Upright of the light frame that carries a driverless truck's roof, side covers and electrical panel. One stands on each side. Heights are above the foot plate.

- Foot plate below, 40 mm wide; roof rail, also 40 mm wide but set 5 mm further inward than the upright, with its underside at 928 mm. Both are welded on.
- Front face: a 40 mm brace welded on, centred at 683 mm. The right-hand upright also takes a 6 mm plate there, from 110 to 450 mm.
- Rear face: electrical panel, 35 kg between both uprights, on M6 screws at 290 and 870 mm.
- Outer face: side cover, M6 at 258 mm.
- A person may push the top with 300 N.
- The frame is coated after welding. Dry indoor use.
- Yearly number: 120.

Foot and brace are 40 mm wide and in line with the upright, so a 40 x 40 mm square tube matches them for welding and gives the cover and panel flat faces. The rail lies 5 mm further inward: the upright's outer wall misses it by 1 mm and leaves a gap of about 3 mm to its rounded corner. A 5 mm round rod, 30 mm long, must be laid in that step and welded in, then ground flush for the cover. With a 4 mm wall its section modulus is about 5,800 mm³. A push of 300 N at 928 mm makes 278 N m, or 48 MPa, even if the brace does nothing. S235 is enough.

The piece is a straight saw cut. Nobody can reach a nut inside a closed tube, so the M6 screws go into blind rivet nuts. Their 9 mm seats are countersunk to keep the heads flush, and are drilled after welding so that they line up with the panel and cover.

The seat at 258 mm is made on both side faces; the same post then fits left and right. A 3.5 mm hole at mid-height lets hot air out while the ends are welded shut.

CAD program (FreeCAD, mm):

```python
"""Mid post. The heights named below are above the floor; the tube itself starts at z = 0, on the foot plate, 630 above the floor."""

import FreeCAD as App
import Part
from FreeCAD import Vector

DECK_Z = 1600
SKIN = 2
HATCH_POST_SCREW = (320, 888)
TAIL_TOP = 620
TUBE, TUBE_WALL, TUBE_R, VENT = 40, 4, 6, 3.5
RIVET_NUTS, RIVET_SINK = {6: (9, 14), 8: (11, 17)}, 1.5  # hole, and length as set
FRAME_TOP = DECK_Z - SKIN
FOOT_T = 10
EPLATE_SCREW_Z = [920, 1500]
SIDES = (-1, 1)
X, Y, Z = Vector(1, 0, 0), Vector(0, 1, 0), Vector(0, 0, 1)


def rounded_bar(width, radius, length):
    """Square bar along z, centred on the axis, with rounded corners."""
    bar = Part.makeBox(width, width, length, Vector(-width / 2, -width / 2, 0))
    corners = [e for e in bar.Edges if e.BoundBox.ZLength > length / 2]
    return bar.makeFillet(radius, corners)


def frame_tube(length, nuts):
    """Square tube along z, with seats for rivet nuts (thread, outward way of the wall, place along the tube)."""
    tube = rounded_bar(TUBE, TUBE_R, length)
    tube = tube.cut(rounded_bar(TUBE - 2 * TUBE_WALL, TUBE_R - TUBE_WALL, length))
    tube = tube.cut(Part.makeCylinder(VENT / 2, TUBE_WALL, Vector(0, TUBE / 2, length / 2), -Y))
    for d, way, along in nuts:
        r = RIVET_NUTS[d][0] / 2
        place = way * (TUBE / 2) + Z * along
        tube = tube.cut(Part.makeCylinder(r, TUBE_WALL + 1, place, -way))
        # 90 degree countersink, as deep as its radius
        tube = tube.cut(Part.makeCone(r + RIVET_SINK, 0, r + RIVET_SINK, place, -way))
    return tube


def frame_post(base, nuts):
    start = base + FOOT_T
    return frame_tube(FRAME_TOP - TUBE - start, [(6, way, z - start) for way, z in nuts])


def make_mid_post():
    return frame_post(TAIL_TOP, [(X * s, HATCH_POST_SCREW[1]) for s in SIDES] + [(-Y, z) for z in EPLATE_SCREW_Z])


result = make_mid_post()
Part.show(result)
```
